- Holds the focusing lens of a laser cutting head, and a cover-glass drawer beneath it.
- Datum: beam axis and the face against the head's body above.
- The nozzle's flange, 46 mm square, bolts on 25 mm below the datum face.
- Four M3 screws pass from the nozzle into the body at ±19.5 and ±10 mm. Two 3 mm dowels at ±19.5 mm, on the cross line, align all three parts.
- Lens: 28 mm across, 4 mm thick at the edge, held by an M30 x 1 ring 4 mm high. Clear beam: 25 mm.
- Drawer: 32 mm wide, 7.8 mm thick, pulled out to one side from the nozzle's face and fixed by two M3 screws.
- A side-jet bracket needs two M3 threads 14 mm apart on the opposite side.
- Gas at 20 bar pushes up on a 29 mm circle at the drawer.
- 25 a year. Dust must stay off the lens.

Lens, drawer and nozzle all have to sit on one beam, so a single block of 6061-T6 is milled. The lens seat and its thread are cut in one set-up. The lens rests 10 mm below the top face on a ledge round a 25 mm hole, under its threaded ring.

The drawer slot is cut 8 mm deep into the underside and 32.2 mm wide, which leaves 0.2 mm of play in width and in height. It is closed at the back, and 7 mm of metal remains between slot and lens ledge.

Gas lifts with 2 x 660 = 1,320 N, or 330 N for each M3 screw. That is 66 N/mm² on the thread's 5 mm² stress area. The screws run right through, so the block itself isn't pulled apart. Dowel holes beside the slot keep the nozzle on the beam. Two sides taper from 52 mm at the top to 46 mm at the nozzle. The block is anodised.

The part in build123d (millimetres):

```python
"""Focus block. Two dowels through it keep the nozzle on the beam; the drawer runs in its underside.
z runs up the beam, which stands at x = -76, y = 0; the face against the head's body is at z = -49."""

from math import cos, radians, sin, tan
from build123d import *

PITCH = {3: 0.5, 4: 0.7, 5: 0.8, 6: 1, 8: 1.25, 10: 1.5, 12: 1.75, 16: 2}  # ISO 261, coarse
CLEAR = {3: 3.4, 4: 4.5, 5: 5.5, 6: 6.6, 8: 9, 10: 11, 12: 13.5, 16: 17.5}  # ISO 273, medium
HEAD = {3: 5.5, 4: 7, 5: 8.5, 6: 10, 8: 13, 10: 16, 12: 18, 16: 24}  # ISO 4762
DRILL_POINT = 140


def ring(diameter, count, first=0):
    return [(diameter / 2 * cos(a := radians(first + 360 * k / count)), diameter / 2 * sin(a)) for k in range(count)]


def corners(x, y):
    return [(-x / 2, -y / 2), (x / 2, -y / 2), (x / 2, y / 2), (-x / 2, y / 2)]


BEAM_AT = -76
BODY_Z = (-49, 33)
FOCUS_TOP_W = 52
OPTIC_BLOCK = 46
FOCUS_BOTTOM = -74
FOCUS_SCREWS = corners(39, 20)
FOCUS_PINS = ring(39, 2)
LENS_D = 28
LENS_T = 4
LENS_RING = 30
RING_T = 4
LENS_DEPTH = RING_T + 2 + LENS_T
CELL_KEY_Z = 46.5
DRAWER_W = 32
DRAWER_BACK = -17
DRAWER_SLOT = 8
DRAWER_PLAY = 0.2
BRACKET_SCREWS = [(BEAM_AT + x, -61) for x in (-7, 7)]


def seat(origin, normal, x=None):
    """A working plane whose z points out of the metal."""
    normal = Vector(normal)
    return Plane(origin, x_dir=x or ((0, 1, 0) if abs(normal.X) > 0.9 else (1, 0, 0)), z_dir=normal)


def top(z):
    return seat((0, 0, z), (0, 0, 1))


def outline(points, plane=Plane.XY):
    """A sketch through corners (x, y); a third number rounds the corner, or chamfers it if negative."""
    with BuildSketch(plane) as sketch:
        Polygon(*[p[:2] for p in points], align=None)
        for x, y, size in (p for p in points if len(p) > 2 and p[2]):
            corner = sketch.vertices().sort_by_distance((x, y))[0]
            fillet(corner, size) if size > 0 else chamfer(corner, -size)
    return sketch.sketch


def prism(points, plane, length, mode=Mode.ADD, taper=0):
    extrude(outline(points, plane), length, dir=plane.z_dir, taper=taper, mode=mode)


def oblong(x0, x1, y0, y1, radius=0):
    return [(x0, y0, radius), (x1, y0, radius), (x1, y1, radius), (x0, y1, radius)]


def holes(plane, points, *steps, lead=0, point=False, above=0):
    """Stepped holes into the plane: steps are (diameter, depth), widest first."""
    mouth = steps[0][0] / 2
    edge, level = [(0, above), (mouth + lead, above), (mouth + lead, 0)], -lead
    for diameter, depth in steps:
        edge += [(diameter / 2, level), (diameter / 2, -depth)]
        level = -depth
    edge.append((0, level - point * steps[-1][0] / 2 / tan(radians(DRILL_POINT / 2))))
    drill = Solid.revolve(Face(Wire.make_polygon([(r, 0, z) for r, z in dict.fromkeys(edge)])), 360, Axis.Z)
    with Locations(*[plane.location * Pos(x, y) for x, y in points]):
        add(drill, mode=Mode.SUBTRACT)


def tapped(plane, points, size, depth, pitch=None):
    """Blind threads, drilled two and a half pitches deeper."""
    pitch = pitch or PITCH[size]
    holes(plane, points, (size, depth), (size - pitch, depth + 2.5 * pitch), point=True)


def cleared(plane, points, size, depth, sunk=0, above=0):
    """Clearance holes for cap screws, counterbored by sunk."""
    holes(plane, points, *[(round(HEAD[size] + 1), sunk)] * bool(sunk), (CLEAR[size], depth), above=above)


def flank(y, way):
    """The plane across y that looks that way; its x is the part's x."""
    return seat((0, y, 0), (0, way, 0))


def on(plane, points):
    """The part's coordinates (x, z) on a flank, in the plane's own."""
    return [(u, v * plane.y_dir.Z) for u, v in points]


def about(plane, u, v):
    return plane.shift_origin(plane.from_local_coords(on(plane, [(u, v)])[0]))


def beam_plane(z, way=1):
    return seat((BEAM_AT, 0, z), (0, 0, way))


def lens_seat(plane, depth):
    """A lens lies under a threaded ring."""
    holes(plane, [(0, 0)], (LENS_RING, RING_T + 2.5), (LENS_RING - 1, RING_T + 4.5), (LENS_D + 0.1, LENS_DEPTH), (LENS_D - 3, depth))


DRAWER_T = DRAWER_SLOT - DRAWER_PLAY
CELL_PORT, DRAWER_PORT = (about(flank(OPTIC_BLOCK / 2, 1), BEAM_AT, z) for z in (CELL_KEY_Z, FOCUS_BOTTOM + DRAWER_SLOT - DRAWER_T / 2))
DRAWER_WAY = oblong(BEAM_AT - (DRAWER_W + DRAWER_PLAY) / 2, BEAM_AT + (DRAWER_W + DRAWER_PLAY) / 2, DRAWER_BACK, OPTIC_BLOCK / 2 + 8, 3)
FOCUS_SIDE = [(BEAM_AT + side * w / 2, z) for side, w, z in ((-1, OPTIC_BLOCK, FOCUS_BOTTOM), (1, OPTIC_BLOCK, FOCUS_BOTTOM), (1, FOCUS_TOP_W, BODY_Z[0]), (-1, FOCUS_TOP_W, BODY_Z[0]))]

with BuildPart() as focus:
    prism(FOCUS_SIDE, flank(OPTIC_BLOCK / 2, -1), OPTIC_BLOCK)
    cleared(beam_plane(BODY_Z[0]), FOCUS_SCREWS, 3, BODY_Z[0] - FOCUS_BOTTOM)
    lens_seat(beam_plane(BODY_Z[0]), BODY_Z[0] - FOCUS_BOTTOM)
    prism(DRAWER_WAY, top(FOCUS_BOTTOM), DRAWER_SLOT, Mode.SUBTRACT)
    holes(beam_plane(BODY_Z[0]), FOCUS_PINS, (3, BODY_Z[0] - FOCUS_BOTTOM))
    tapped(DRAWER_PORT, FOCUS_PINS, 3, 6)
    tapped(flank(-OPTIC_BLOCK / 2, -1), BRACKET_SCREWS, 3, 5.5)

result = focus.part
```
